- The upright spine of a turning carriage that carries two fruit-lifting heads; 20 a year.
- Datum: the turning axis, and the top of the foot plate it stands on.
- Beam plate: vertical, its rear face 35 mm in front of the axis, from 266 to 612 mm up. The heads hang from this beam, 352 mm either side.
- Air cylinders: inner faces 50 mm left and right of the axis. Higher up, moving bridges pass 52 mm from it, and the round spring seats below them 43 mm. The plate that ties the cylinders' tops to the beam, 626 mm up, has a 72 mm slot for the mast.
- Valve block: on the rear, centred 904 mm up, with two M6 screws 140 mm apart, put in from outside.
- Rotary union: its cap plate lies 1,174 mm up.
- Loads: a jammed head, 1,300 N at 352 mm; drive torque, 310 N m at peak.
- Indoors, damp.

This part is bent by a jammed head and twisted at every start, so a closed section is right. The beam plate sits 35 mm from the axis, which points to 70 mm square tube. Its sides then stay 15 mm from the cylinders, 17 from the bridges and 8 from the spring seats, and the slotted plate has 1 mm to spare on each side.

With a 4 mm wall the section modulus is about 21,000 mm³. The jam moment of 458 N m gives 22 MPa, and 310 N m of torque gives about 9 MPa in shear. Both are low for S235, and a stiff mast matters more than a light one this close to the axis.

The tube is sawn to 1,174 mm, drilled in a jig, and welded to foot, beam plate and cap. Two 9 mm holes in the rear face take M6 rivet nuts for the valve block. A 4.5 mm weld vent lies in the front face, 100 mm from the top and clear of the beam plate.

The part in CadQuery (millimetres):

```python
"""Mast. The origin is on the turning axis at mid-length, 587 above the top of the foot plate; the front looks to -Y."""

import cadquery as cq

WALL, TUBE_R = 4, 6
BEAM_H = 300
BEAM_Z = 1572
BEAM_TOP = BEAM_Z + BEAM_H / 2
CYLINDER_L = 626
MAST = 70
MAST_TOP = 2270
MAST_Z = BEAM_TOP - CYLINDER_L
ISLAND_Z, ISLAND_SCREW = 2000, 70
VENT = 4.5
LEAD_IN = 0.5
NUT_HOLE = 9  # blind rivet nuts
BOTH = (-1, 1)

long = MAST_TOP - MAST_Z
bore = MAST - 2 * WALL
nut_z = [ISLAND_Z - (MAST_Z + MAST_TOP) / 2 + k * ISLAND_SCREW for k in BOTH]

# Hollow section about the origin
mast = (
    cq.Workplane("XY")
    .box(MAST, MAST, long)
    .edges("|Z")
    .fillet(TUBE_R)
    .cut(cq.Workplane("XY").box(bore, bore, long).edges("|Z").fillet(TUBE_R - WALL))
)

# a vent for welding
mast = mast.cut(
    cq.Workplane("XZ", origin=(0, -MAST / 2 + WALL, long / 2 - 100))
    .circle(VENT / 2)
    .extrude(WALL)
)

# A bore with a lead-in
mast = (
    mast.copyWorkplane(cq.Workplane("ZX", origin=(0, MAST / 2, 0)))
    .pushPoints([(z, 0) for z in nut_z])
    .cskHole(NUT_HOLE, NUT_HOLE + 2 * LEAD_IN, 90, depth=WALL)
)

result = mast
```
